Road wheel for a solar toy car with a racing look. Each car has four, so 200,000 a year.

Datum: outer face of the axle bracket, on the axle's centre.

- The axle is 2 mm steel with a 2.1 mm knurl near its end, and reaches 12.5 mm beyond the datum. A child pushes the wheel on until it stops.
- The bracket lies behind the datum and reaches 11.4 mm from the axle's centre.
- The wheel should leave 0.5 mm of side play, and will move inward by that much.
- The floor is 17.5 mm below the axle's centre.
- There is room for 20 mm outward.
- Load: up to 40 N when a hand leans on the car, and 3.8 mN m of torque on a pair of wheels.
- The axle's end must not be exposed.
- Mass and rolling drag must be low, since sunlight drives the car.

Low mass and the bracket both call for a hollow wheel. It is 35 mm across and 14.5 mm wide, open on the inside with a 30.4 mm hollow, so it can drift over the bracket without touching.

A central boss ends 0.5 mm from the bracket and sets the side play. Its bore grips only the last 5 mm, at 1.95 mm. Before that it is wider, so the wheel starts on the axle easily. The bore stops 2 mm short of the outer face and covers the wire.

The face is 1.6 mm thick with six spokes, each stiffened by a rib behind. A finely ribbed band, 2.8 mm wide, stands highest on the tread and carries the car. Lugs outside it and blocks inside it give the look of a racing tyre.

Polypropylene is light, and tough enough to stretch over the knurl. The wheel is moulded in one piece, parted at the band's inner edge, and the tread's grooves open away from there so that both halves release.

The part in CadQuery (millimetres):

```python
"""Wheel."""

from math import cos, radians, tan
import cadquery as cq

WHEEL_D = 35
AXLE_D = 2
AXLE_L = 90
PRESS = 0.05  # of the wheel on the axle, at the smallest moulded bore; the knurl still grips the largest
WHEEL_BORE, BORE_LEAD = AXLE_D - PRESS, 0.3
DRAFT, INSIDE_FILLET = 1, 0.5
TRACK = 94  # over the wheels' faces
WHEEL_W = 14.5
WHEEL_Y = TRACK / 2 - WHEEL_W
RIM_D, RIM_H, FACE_T, SPOKES, SPOKE_W = 24.5, 0.5, 1.6, 6, 2.3
FACE_BACK = WHEEL_W - FACE_T
WINDOW_IN, WINDOW_OUT, WINDOW_CORNER, WINDOW_DRAFT = 5, 10.5, 1, 4
STUD_HOLE_D, STUD_HOLE_R, NUT_AF, NUT_CORE_AF, RELIEF = 1.3, 3.5, 4, 2.3, 0.5
SPOKE_RIB_W, SPOKE_RIB_H = 0.9, 1.8  # behind each spoke
DRUM_D, DRUM_DEPTH = 30.4, 11.4  # the hollow under the tread
BOSS_D, BOSS_FROM = 4.4, 0.5  # the bosses end this far from the brackets, which gives an axle 1 of side play
BORE_FLOOR = AXLE_L / 2 - WHEEL_Y
BORE_GRIP, BORE_MOUTH_D = 5, 2.3
TREAD_R, TREAD_CROWN, SHOULDER_R = 17.2, 0.2, 1.2
SIDEWALL_Z, SIDEWALL_FALL = WHEEL_W - RIM_H, 0.5  # at the rim, and from there to the shoulder
BAND_FROM, BAND_TO, RIBS, RIB_D = 5.2, 8, 100, 0.7
LUGS = 20
NOTCH_W, NOTCH_FLARE, NOTCH_DEPTH, NOTCH_END_R = 2.8, 0.4, 1, 13.5
GROOVE_W, GROOVE_FLARE, GROOVE_DEPTH = 2.5, 0.3, 0.4


def lean(height, angle=DRAFT):
    """How far a drafted wall leans over that height."""
    return height * tan(radians(angle))


def over_corners(flats):
    """The size over the corners of a hexagon with that size over its flats."""
    return flats / cos(radians(180 / SPOKES))


def outline(*points):
    """A closed outline through those points."""
    return cq.Sketch().polygon([*points, points[0]])


def corner(x, y):
    """The corner of an outline or a turned section that lies at that point."""
    return cq.selectors.NearestToPointSelector((x, y, 0))


def tread_cutter(section, start, end, width, flare):
    """A notch in the tread at +x: that section, cut between two flanks that open from start to end."""
    flanks = (
        cq.Workplane("YZ")
        .polyline([(-width / 2, start), (width / 2, start), ((width + flare) / 2, end), (-(width + flare) / 2, end)])
        .close()
        .extrude(WHEEL_D, both=True)
    )
    return cq.Workplane("XZ").placeSketch(section).extrude(width, both=True).intersect(flanks)


def around(cutter, start_angle=0):
    """That cutter, once for each lug."""
    return (
        cq.Workplane("XY")
        .polarArray(0, start_angle, 360, LUGS)
        .eachpoint(lambda loc: cutter.val().moved(loc))
    )


edge_r, shoulder_z = TREAD_R - TREAD_CROWN, SIDEWALL_Z - SIDEWALL_FALL
grip_from, drum_r = BORE_FLOOR - BORE_GRIP, DRUM_D / 2 - lean(DRUM_DEPTH)
mouth_r, boss_end_r = BORE_MOUTH_D / 2 + lean(grip_from - BOSS_FROM), BOSS_D / 2 - lean(FACE_BACK - BOSS_FROM, DRAFT / 2)

# between two shoulder lugs, and on down the sidewall
floor = (edge_r - NOTCH_DEPTH, shoulder_z - NOTCH_DEPTH / 2)
notch = (
    outline(
        (TREAD_R - NOTCH_DEPTH, BAND_TO), (WHEEL_D, BAND_TO), (WHEEL_D, WHEEL_W), (NOTCH_END_R, WHEEL_W),
        (NOTCH_END_R, SIDEWALL_Z), floor)
    .vertices(corner(*floor)).fillet(SHOULDER_R)
    .reset()
)

# between two inner blocks
groove = outline(
    (edge_r - GROOVE_DEPTH, 0), (WHEEL_D, 0), (WHEEL_D, BAND_FROM), (TREAD_R - GROOVE_DEPTH, BAND_FROM))

section = (
    outline(
        (0, WHEEL_W), (0, BORE_FLOOR), (WHEEL_BORE / 2, BORE_FLOOR), (WHEEL_BORE / 2, grip_from),  # the axle's seat
        (BORE_MOUTH_D / 2, grip_from - BORE_LEAD), (mouth_r, BOSS_FROM),  # its lead-in
        (boss_end_r, BOSS_FROM), (BOSS_D / 2, FACE_BACK),  # boss
        (RIM_D / 2, FACE_BACK), (drum_r, DRUM_DEPTH), (DRUM_D / 2, 0),  # hollow
        (edge_r, 0), (TREAD_R, BAND_FROM), (TREAD_R, BAND_TO), (edge_r, shoulder_z),  # tread
        (RIM_D / 2 + lean(RIM_H, WINDOW_DRAFT), SIDEWALL_Z), (RIM_D / 2, WHEEL_W))  # sidewall and rim
    .vertices(corner(edge_r, shoulder_z)).fillet(SHOULDER_R)
    .reset()
    .vertices(corner(BOSS_D / 2, FACE_BACK)).fillet(INSIDE_FILLET)
    .reset()
    .vertices(corner(drum_r, DRUM_DEPTH)).fillet(INSIDE_FILLET)
    .reset()
)
wheel = cq.Workplane("XZ").placeSketch(section).revolve(360, (0, 0, 0), (0, 1, 0))

spoke_ribs = (
    cq.Workplane("XY")
    .workplane(offset=FACE_BACK)
    .polarArray((BOSS_D + DRUM_D) / 4, 0, 360, SPOKES)
    .rect((DRUM_D - BOSS_D) / 2 + SPOKE_RIB_W, SPOKE_RIB_W)
    .extrude(-SPOKE_RIB_H, taper=DRAFT)
)
wheel = wheel.union(spoke_ribs)

windows = (
    cq.Sketch()
    .circle(WINDOW_OUT)
    .regularPolygon(over_corners(WINDOW_IN), SPOKES, 180 / SPOKES, mode="s")
    .parray(RIM_D / 4, 0, 360, SPOKES)
    .rect(RIM_D / 2, SPOKE_W, mode="s")
    .reset()
    .vertices()
    .fillet(WINDOW_CORNER)
    .reset()
)
wheel = wheel.cut(
    cq.Workplane("XY")
    .workplane(offset=WHEEL_W)
    .placeSketch(windows)
    .extrude(-FACE_T, taper=-WINDOW_DRAFT)
)

relief = (
    cq.Workplane("XY")
    .workplane(offset=WHEEL_W)
    .polygon(SPOKES, over_corners(NUT_AF))
    .polygon(SPOKES, over_corners(NUT_CORE_AF))
    .extrude(-RELIEF)
)
wheel = wheel.cut(relief)

stud_holes = (
    cq.Workplane("XY")
    .polarArray(STUD_HOLE_R, 180 / SPOKES, 360, SPOKES)
    .circle(STUD_HOLE_D / 2)
    .extrude(WHEEL_W)
)
wheel = wheel.cut(stud_holes)

wheel = wheel.cut(around(tread_cutter(notch, BAND_TO, WHEEL_W, NOTCH_W, NOTCH_FLARE)))
wheel = wheel.cut(around(tread_cutter(groove, BAND_FROM, 0, GROOVE_W, GROOVE_FLARE), 180 / LUGS))

ribs = (
    cq.Workplane("XY")
    .workplane(offset=BAND_FROM)
    .polarArray((WHEEL_D - RIB_D) / 2, 0, 360, RIBS)
    .circle(RIB_D / 2)
    .extrude(BAND_TO - BAND_FROM)
)
result = wheel.union(ribs)
```
